Feet and hands must be kept away from the blades at the left side of a robotic mower, behind its front wheel. With x rearward from the front axle, y out from the middle and z from the ground, the shell above ends at z = 106. It offers screw bosses there at (146, 212) and (315, 210); the first screw also holds a wheel brush. The tyre, 110 mm in radius about z = 110, turns just ahead, and its axle rocks by 3° each way, which moves it up and down by about 12 mm. The blades reach y = 175, and their deck needs the room inside y = 190. At x = 354 the part meets a tail piece on a seam that leans 3.5° forward. The tail piece's lower edge there is at z = 87, with a second wall 14 mm further in. Knocks from stones and kerbs are daily; 20,000 a year.

Distance protects best, so the skirt stands well outside the blades: its lower edge is at y = 256, 81 mm beyond them, and 53 mm above the ground. I mould it in PP, 2.5 mm thick in the flange and 2.7 mm in the side, because it bends at a kerb and springs back where a stiffer plastic would crack.

The side leans out toward the bottom, then turns in over a shoulder at z = 98 to a flat flange under the shell. The flange holds the two 4.6 mm screw holes and stiffens the long wall. It ends at y = 204 in front and about 193 at the seam, outside the deck's room.

The front edge slopes back as it rises and stays 8 to 11 mm behind the tyre, and still 5 mm when the axle rocks and the wheel drops. Toward the rear the lower edge climbs from x = 308 to meet the tail piece at z = 87, and a set-back wall behind this notch continues that of the tail, so from straight beside it no opening is left. From behind, the wall's front end at x = 296 alone would leave a slot 10 to 15 mm wide between itself and the skirt's side, which takes a finger. So a web joins the two there, from the shoulder down to z = 55. It is 2 mm thick at half its height, and thins downward by 0.6° on each face to leave the mould. The seam leans as its neighbour does, with 0.5 mm between them for heat and moulding scatter.

The part in FreeCAD (millimetres):

```python
"""Left skirt. The left side is -y here, so every y of the brief is negative."""

import math

import FreeCAD as App
import Part
from FreeCAD import Vector


def tan(degrees):
    return math.tan(math.radians(degrees))


def both(half):
    """The corners on the right side, and their mirror images."""
    return [*half, *[(x, -y, *rest) for x, y, *rest in reversed(half) if y]]


SHUT_OFF = 3.5
STEP_PLAN = [(100, 224, 0), (496, 224, 205)]
STEP_X = 121
SHELL_Z = 106
CLEAR = 4.6
SKIRT_PLAN = [(100, 228, 0), (142, 252, 30), (505, 252, 240)]
SKIRT_Z, SKIRT_SHOULDER, SKIRT_TOP, SKIRT_WALL, SKIRT_SEAM = 53, 98, SHELL_Z - 0.2, 2.5, 354  # the seam leans by SHUT_OFF
SKIRT_CENTRE, SKIRT_R = (265, 12), 240
SKIRT_FRONT = [(60, 50), (106, 50), (STEP_X, 104), (STEP_X, 110), (60, 110)]  # (x, z): cut away behind the wheel
COMB_TOP = 87
SKIRT_SCREWS = [(146, 212), (315, 210)]  # x, y


def outline(corners, inset=0, z=0):
    """A closed wire through corners (x, y, radius), moved inward by inset."""
    spots = [Vector(c[0], c[1], z) for c in corners]
    hand = math.copysign(1, sum(a.cross(b).z for a, b in zip(spots, spots[1:] + spots[:1])))
    bends = []
    for k, corner in enumerate(spots):
        come = (corner - spots[k - 1]).normalize()
        go = (spots[(k + 1) % len(spots)] - corner).normalize()
        spot = corner + Vector(0, 0, hand).cross(come + go) * (inset / (1 + come.dot(go)))
        radius = corners[k][2] if len(corners[k]) > 2 else 0
        if radius:
            radius = max(radius - inset * math.copysign(1, come.cross(go).z * hand), 0.3)
            half = math.acos(come.dot(go)) / 2
            leg = radius * math.tan(half)
            middle = spot + (go - come).normalize() * (radius * (1 / math.cos(half) - 1))
            bends.append((spot - come * leg, middle, spot + go * leg))
        else:
            bends.append((spot,))
    edges = []
    for bend, following in zip(bends, bends[1:] + bends[:1]):
        if len(bend) > 1:
            edges.append(Part.Arc(*bend).toShape())
        edges.append(Part.LineSegment(bend[-1], following[0]).toShape())
    return Part.Wire(edges)


def prism(corners, z0, z1, inset=0):
    """An outline drawn from z0 to z1."""
    return Part.Face(outline(corners, inset, z0)).extrude(Vector(0, 0, z1 - z0))


def across(corners, y0, y1):
    """A side outline (x, z) drawn across from y0 to y1."""
    return prism(corners, -y0, -y1).rotated(Vector(0, 0, 0), Vector(1, 0, 0), 90)


def along(corners, x0, x1):
    """A front outline (y, z) drawn along from x0 to x1."""
    return prism(corners, x0, x1).rotated(Vector(0, 0, 0), Vector(1, 1, 1), 120)


def skirt_body(wall=0):
    top = [(100, 225, 0), (142, 225.5, 30), (497, 225.5, 206)]
    sections = [
        outline(both(SKIRT_PLAN), wall - 4, SKIRT_Z - wall),
        outline(both(SKIRT_PLAN), 1 + wall, SKIRT_SHOULDER - wall * 0.7),
        outline(both(top), wall * 0.4, SKIRT_TOP - wall),
    ]
    return Part.makeLoft(sections, True, True)


def comb_notch():
    side = across([(300, 45), (345, COMB_TOP, 12), (600, COMB_TOP), (600, 45)], 0, 300)
    return side.common(along([(64, 45), (80, COMB_TOP + 2), (300, COMB_TOP + 2), (300, 45)], 250, 600))


def comb():
    """The set-back wall in the skirt's notch, and the web at its front end."""
    r = SKIRT_R - 15
    origin, up = Vector(0, 0, 0), Vector(0, 0, 1)
    section = [(r - 1, SKIRT_Z + 2), (r + 1, SKIRT_Z + 2), (r + 1.6, SKIRT_TOP - 1), (r - 1.6, SKIRT_TOP - 1)]
    points = [Vector(x, 0, z) for x, z in section]
    wall = Part.Face(Part.makePolygon(points + points[:1])).revolve(origin, up, 70).rotated(origin, up, 12)
    root = [(r, -1.3), (r + 20, -1.3), (r + 20, 1.3), (r, 1.3)]
    low = SKIRT_Z + 2
    web = Part.makeLoft([outline(root, 0, SKIRT_TOP), outline(root, (SKIRT_TOP - low) * tan(0.6), low)], True, True)
    web = web.rotated(origin, up, 81.5)  # out to the skirt's side, so that no finger gets in from behind
    return [shape.translated(Vector(*SKIRT_CENTRE, 0)) for shape in (wall, web)]


def whole_skirt():
    room = skirt_body(SKIRT_WALL).fuse(comb_notch())
    for shape in comb():
        room = room.cut(shape)
    skirt = skirt_body().cut(room)
    skirt = skirt.cut(prism(both([(60, 224, 0), STEP_PLAN[1]]), 100, 110, 20))
    skirt = skirt.cut(across(SKIRT_FRONT, -300, 300))
    for x, y in SKIRT_SCREWS:
        skirt = skirt.cut(Part.makeCylinder(CLEAR / 2, 10, Vector(x, y, 100)))
    return skirt


def skirt_share():
    """The room of the right side."""
    low, high, seam, end = SKIRT_Z - 1, 110, SKIRT_SEAM - 0.25, 100
    return across([(seam, low), (end, low), (end, high), (seam - (high - low) * tan(SHUT_OFF), high)], 0, 300)


def make_skirt():
    skirt = whole_skirt().common(skirt_share()).removeSplitter()
    return skirt.mirror(Vector(0, 0, 0), Vector(0, 1, 0))


result = make_skirt()
Part.show(result)
```
